Design the carriage that rides a column and carries a swinging arm. Datum: midway between the rails, at the arm's centre height, arm toward −x.

Four bearing blocks, centred at x 0, z −201 and 251, have their mounting faces at y ±115. Picked shims, 2 mm nominal, go on them; M8 threads are 78 mm apart in x and 48 mm in z. Two hinge blocks bolt to your front at x −70: M10 at y ±53 and 8 mm pins at y ±36, at z −235.5 and 191.5. Each hinge pulls or pushes 3.3 kN; the lower also carries 1.7 kN. The arm swings 80° to either side about x −106, and the pull turns with it. The rails are at y ±87.

On the centreline, a rope tongue behind the front takes M8 screws at z −311, −184 and −135, and a 20 mm clamp pad floats through at z −102. A stop plate needs M6 threads at y 0 and ±83, z 249. Provide spare fixing holes too: M6 threads at y ±83, z 356, six 7 mm holes in the front and one 5 mm hole in each leg. Covers begin at x 57. 60 a year.

The blocks face sideways and the hinges face forward, so a U fits: a front wall with two legs outside the blocks. I laser cut it from 6 mm S235 and bend it twice. A welded box would need straightening; here the picked shims absorb the scatter of the bends.

The front is 246 mm wide and the legs are 120 mm deep, ending 7 mm before the covers. Each side of a hinge passes 1.65 kN into the front, 67 mm from the leg, which is 111 N m. If 200 mm of the wall's height shares it, 6 mm sheet sees about 92 MPa from this pull, against a yield of 235.

With the arm swung aside, the bends see more. Each leg takes 1.65 kN sideways at its rail, 67 mm behind the front, which is 111 N m. The swing axis lies 106 mm ahead of the rails, so the rails, 174 mm apart, also push and pull with 2.0 kN; at 33 mm from the leg, that adds 66 N m. The same 200 mm of height then sees about 147 MPa, still under yield.

The U is 744 mm tall, which takes in all hinge, block and tongue screws. Threads, reamed pin holes and small holes are drilled in a jig, because the hinge pins set the swing axis. The clamp pad gets a 20.4 mm hole, so that it floats and the clamp puts no load on the rails.

CAD program (CadQuery, mm):

```python
"""Carriage."""

import cadquery as cq

EDGE_BREAK = 0.25                       # brushed onto the outline of blanks that are too large to tumble
DOWEL_D = 8
CAR_X0, CAR_X1, CAR_Y, CAR_Z0, CAR_Z1, CAR_T, CAR_R = -70, 50, 123, -374, 370, 6, 9
BLOCK_Z = (-201, 251)
BLOCK_HOLES = (78, 48)
TONGUE_SCREWS = (-311, -184, -135)
LIFT_LOCK_Z = -102
LIFT_PAD_D = 20
SPARE_SCREWS, SPARE_HOLES, SPARE_SIDE = [(-83, 356), (83, 356)], [(0, 356), (-51, 300), (51, 300), (0, 144), (-51, -359), (51, -359)], (39, 356)
HINGE_Z = (-248, 179)
HINGE_H = 25
HINGE_SCREW_Y = 53
HINGE_DOWEL_Y = 36
SECTOR_SCREWS = [(y, 249) for y in (-83, 0, 83)]
CLEARANCE = {4: 4.5, 5: 5.5, 6: 6.6, 8: 9, 10: 11, 12: 13.5, 16: 17.5}


def grid(a, b):
    return [(i * a / 2, j * b / 2) for i in (-1, 1) for j in (-1, 1)]


def web_holes(d, spots):
    """Holes through the back of the channel, at (y, z)."""
    return cq.Workplane("YZ", origin=(CAR_X0, 0, 0)).pushPoints(spots).circle(d / 2).extrude(CAR_T)


def side_holes(d, spots):
    """Holes through both flanges, at (x, z)."""
    return cq.Workplane("XZ").pushPoints(spots).circle(d / 2).extrude(CAR_Y, both=True)


BLOCK_SEATS = [(a, z + b) for z in BLOCK_Z for a, b in grid(*BLOCK_HOLES)]
TONGUE_SEATS = [(0, z) for z in TONGUE_SCREWS]
HINGE_BOLTS = [(s * HINGE_SCREW_Y, z + HINGE_H / 2) for z in HINGE_Z for s in (-1, 1)]
HINGE_DOWELS = [(z + HINGE_H / 2, s * HINGE_DOWEL_Y) for z in HINGE_Z for s in (-1, 1)]

# folded sheet, bent with inside radius CAR_R
outer = CAR_R + CAR_T
piece = (
    cq.Workplane("XY", origin=(0, 0, CAR_Z0))
    .moveTo(CAR_X1, CAR_Y)
    .lineTo(CAR_X0 + outer, CAR_Y)
    .tangentArcPoint((-outer, -outer))
    .lineTo(CAR_X0, -CAR_Y + outer)
    .tangentArcPoint((outer, -outer))
    .lineTo(CAR_X1, -CAR_Y)
    .lineTo(CAR_X1, -CAR_Y + CAR_T)
    .lineTo(CAR_X0 + outer, -CAR_Y + CAR_T)
    .tangentArcPoint((-CAR_R, CAR_R))
    .lineTo(CAR_X0 + CAR_T, CAR_Y - outer)
    .tangentArcPoint((CAR_R, CAR_R))
    .lineTo(CAR_X1, CAR_Y - CAR_T)
    .close()
    .extrude(CAR_Z1 - CAR_Z0)
    .edges("<Z or >Z or >X")
    .chamfer(EDGE_BREAK)
)

piece = (
    piece
    .cut(side_holes(CLEARANCE[8], BLOCK_SEATS))
    .cut(side_holes(5, [SPARE_SIDE]))
    .cut(web_holes(CLEARANCE[8], TONGUE_SEATS))
    .cut(web_holes(CLEARANCE[10], HINGE_BOLTS))
    .cut(web_holes(6, SPARE_SCREWS + SECTOR_SCREWS))
    .cut(web_holes(LIFT_PAD_D + 0.4, [(0, LIFT_LOCK_Z)]))
    .cut(web_holes(7, SPARE_HOLES))
)

# H7 holes with a 0.5 lead-in
result = (
    piece
    .copyWorkplane(cq.Workplane("ZY", origin=(CAR_X0, 0, 0)))
    .pushPoints(HINGE_DOWELS)
    .cskHole(DOWEL_D, DOWEL_D + 1, 90, depth=CAR_T)
)
```
